This is the pivot between a robot's elbow and its upper link. It holds a stack of parts, all with 15 mm bores, and must clamp them so that only the bearings turn.

From the near side, the stack is: side plate 6 mm, spacer 22, gear 17, shim 1, bearing 9, sleeve 6, bearing 9, shim 1, far side plate 6. That is 77 mm in all. The bearings sit in the elbow. During assembly the shaft goes in first, from the near side, and everything past the gear is threaded onto it. At the far end a washer, 22 across and 5 thick, takes a countersunk M6 x 16 screw.

The gear's teeth lie next to the first shim, 8 mm wide. They press with up to 1,800 N if the arm is blocked at the drive's peak torque. Sixty a year; the joint swings slowly, indoors.

The stack has to be squeezed between a head and an end washer, so I turn a headed shaft from C45 bar. The head is 22 mm across and 3 thick, the same width as the washer, and bears on the side plate all round the bore.

The shank is 14.98 mm in diameter. It slides through nine parts by hand, yet leaves hardly any play. It is 76 mm long, 1 mm less than the stack, so the washer meets the far plate before the shaft's end. The screw then clamps the inner rings, sleeve and shims into one piece. Its M6 thread is 16 mm deep, of which the screw uses 10.

From the middle of the teeth to the middle of the first bearing is 9.5 mm, so 1,800 N bends the shaft with 17,100 N mm. On a solid 15 mm section that is 52 MPa. The thread's bore ends before this place. A chamfer 1 mm long leads the bearings on.

CAD program (build123d, mm):

```python
"""Upper shaft. z = 0 lies in the middle of the sleeve between the bearings, and z runs from the head toward the far end."""

from build123d import *

DOWN = (Align.CENTER, Align.CENTER, Align.MAX)
PITCH = {3: 0.5, 4: 0.7, 5: 0.8, 6: 1, 8: 1.25, 10: 1.5}
LEAD_IN = 0.5
SLIP = 0.02  # off a shaft that is pushed home by hand


def outline(corners):
    """A flat face through corners (x, y) or (x, y, radius)."""
    with BuildSketch() as flat:
        Polygon(*[c[:2] for c in corners], align=None)
        for x, y, radius in (c for c in corners if len(c) > 2):
            fillet(flat.vertices().sort_by_distance((x, y, 0))[0], radius)
    return flat.sketch


def turned(corners):
    """Half section (radius, z) of a round piece, ready to revolve."""
    return Plane.XZ * outline(corners)


def drilled(diameter, depth):
    Cylinder(diameter / 2, depth, align=DOWN, mode=Mode.SUBTRACT)


def tapped(thread, depth):
    """A blind thread, drilled three pitches deeper."""
    drilled(thread, depth)
    drilled(thread - PITCH[thread], depth + 3 * PITCH[thread])


BEARING_BORE = 15
SHIM = 1
PLATE_W = 12  # half the elbow's thickness, which is bearing, sleeve and bearing
CHEEK_T = 6
CHEEK_W = PLATE_W + SHIM  # the far side plate's inner face
SHAFT_HEAD_D = 22
JOGGLE_W = 52
near = JOGGLE_W + CHEEK_T

r, head, start, end = (BEARING_BORE - SLIP) / 2, SHAFT_HEAD_D / 2, -near, CHEEK_W + CHEEK_T - 1
with BuildPart() as shaft:
    revolve(turned([(0, start - 3), (head - 1, start - 3), (head, start - 2), (head, start), (r, start), (r, end - 1), (r - LEAD_IN, end), (0, end)]), Axis.Z)
    with Locations((0, 0, end)):
        tapped(6, 16)

result = shaft.part
```
